Two gloved fingers pull this lever on a spray gun, 70 mm below its pivot. It opens an air valve first, then draws back the paint needle. Sizes are in mm from the pivot's axis.

- Pivot: a 4 stud through a boss 22 wide; the body beside it is 21 thick.
- Needle: a 3 rod, 27 below, running fore and aft through the lever. Its 5.4 collar has its front face 6.8 forward of the pivot.
- Valve stem: hardened, with a ball end of 3 diameter, 10.5 forward and 50.8 below. The lever rests on it.
- A hexagon 7 across flats round the needle ends 10.6 forward. The resting lever must not touch it.
- The collar is met after 1 of free travel at the needle and moves 3.2 by the end of a 9° pull.
- A hard squeeze is 100 N at the fingers, 236 N at the collar.
- Gun wash, daily use; 10,000 a year.

The stem's hard ball rubs on one spot at every pull, so the surface matters more than the strength. I press the trigger from 1.5 mm C45 sheet, harden it to 45 HRC and plate it with 20 µm of chrome. Baking afterwards drives out hydrogen that could crack hard steel.

It is a channel. The cheeks stand 22.4 mm apart and straddle the boss with 0.2 mm a side. Lower down it narrows to 14.4 mm outside for the fingers, with 4 mm bends, and the bottom edge curls forward so that they do not slide off.

The web leans 6°, which puts its back on the stem and 1 mm ahead of the collar. A 3.6 mm slot, open at the top, passes the needle while the web round it pushes the collar. Under the hard squeeze the cheeks, 11.4 mm deep, see about 60 MPa; the thin web sees more. Each cheek also has two 5 mm holes.

The part in CadQuery (millimetres):

```python
"""Trigger. The origin lies on the needle's axis, 40.5 forward of the pivot and 27 below it; x points to the rear and z up."""

from math import atan2, radians, tan
import cadquery as cq

PIVOT = (40.5, 0, 27)
TRIGGER_T, TRIGGER_BEND_R, TRIGGER_HALF, FINGER_HALF, WEB_X, WEB_LEAN, WEB_TOP = 1.5, 4, 12.7, 7.2, 31, 6, 5
TRIGGER_WEB = [(60, 40, 0), (26, 40, 0), *[(WEB_X + z * tan(radians(WEB_LEAN)), z, r) for z, r in ((8, 10), (-30, 60))],
               (27, -63.5, 7), (10, -66.5, 0), (10, -80, 0), (60, -80, 0)]  # x, z, radius
FORK_HALF = TRIGGER_HALF - TRIGGER_T
TRIGGER_WAIST, TRIGGER_WAIST_R = (-21, -38), 15
TRIGGER_SIDE = [(19, -60, 0), (20, 7, 0), (32.8, 7, 0), (35.5, 32.6, 5), (46.8, 32.6, 5), (42.8, 1, 100),
                (37.4, -30, 100), (34.3, -63.5, 7), (24.5, -69.5, 9), (16.5, -67.5, 2)]  # x, z, radius
CHEEK_HOLES = [(PIVOT[0], PIVOT[2], 4.2), (39.4, 18.2, 5), (38.1, 9.4, 5)]
NEEDLE_SLOT_W, NEEDLE_SLOT_Z = 3.6, -2.2


def rounded(corners):
    """A sketch through (x, y, radius) corners."""
    points = [(x, y) for x, y, _ in corners]
    sketch = cq.Sketch().polygon(points + points[:1])
    for x, y, radius in corners:
        if radius:
            sketch.reset().vertices(cq.selectors.NearestToPointSelector((x, y, 0))).fillet(radius)
    return sketch.reset()


def trigger_form(inset):
    """The room within the trigger's outer face, or with inset within its inner face."""
    wide, narrow = TRIGGER_HALF - inset, FINGER_HALF - inset
    slip = inset * tan(atan2(TRIGGER_HALF - FINGER_HALF, TRIGGER_WAIST[0] - TRIGGER_WAIST[1]) / 2)
    flank = [(wide, 50, 0), (wide, TRIGGER_WAIST[0] + slip, TRIGGER_WAIST_R - inset), (narrow, TRIGGER_WAIST[1] + slip, TRIGGER_WAIST_R + inset), (narrow, -90, 0)]
    web = rounded(TRIGGER_WEB)
    if inset:
        web = web.wires().offset(-inset, mode="i").reset()
    front = (
        cq.Workplane("YZ")
        .placeSketch(rounded(flank + [(-y, z, r) for y, z, r in flank[::-1]]))
        .extrude(70)
    )
    corners = (cq.selectors.NearestToPointSelector((WEB_X, wide, -5))
               + cq.selectors.NearestToPointSelector((WEB_X, -wide, -5)))
    return (
        cq.Workplane("XZ")
        .placeSketch(web)
        .extrude(2 * TRIGGER_HALF, both=True)
        .intersect(front)
        .edges(corners)
        .fillet(TRIGGER_BEND_R - inset)
    )


side = rounded(TRIGGER_SIDE)
for x, z, d in CHEEK_HOLES:
    side.push([(x, z)]).circle(d / 2, mode="s").reset()
cheeks = cq.Workplane("XZ").placeSketch(side).extrude(2 * TRIGGER_HALF, both=True)

fork = (
    cq.Workplane("YZ")
    .center(0, WEB_TOP + 20)
    .rect(2 * FORK_HALF, 40)
    .extrude(60)
    .edges("|X")
    .fillet(2)
)
needle_slot = (
    cq.Workplane("YZ")
    .center(0, NEEDLE_SLOT_Z + 10)
    .slot2D(20, NEEDLE_SLOT_W, 90)
    .extrude(60)
)

result = (
    trigger_form(0)
    .intersect(cheeks)
    .cut(trigger_form(TRIGGER_T))
    .cut(fork)
    .cut(needle_slot)
)
```
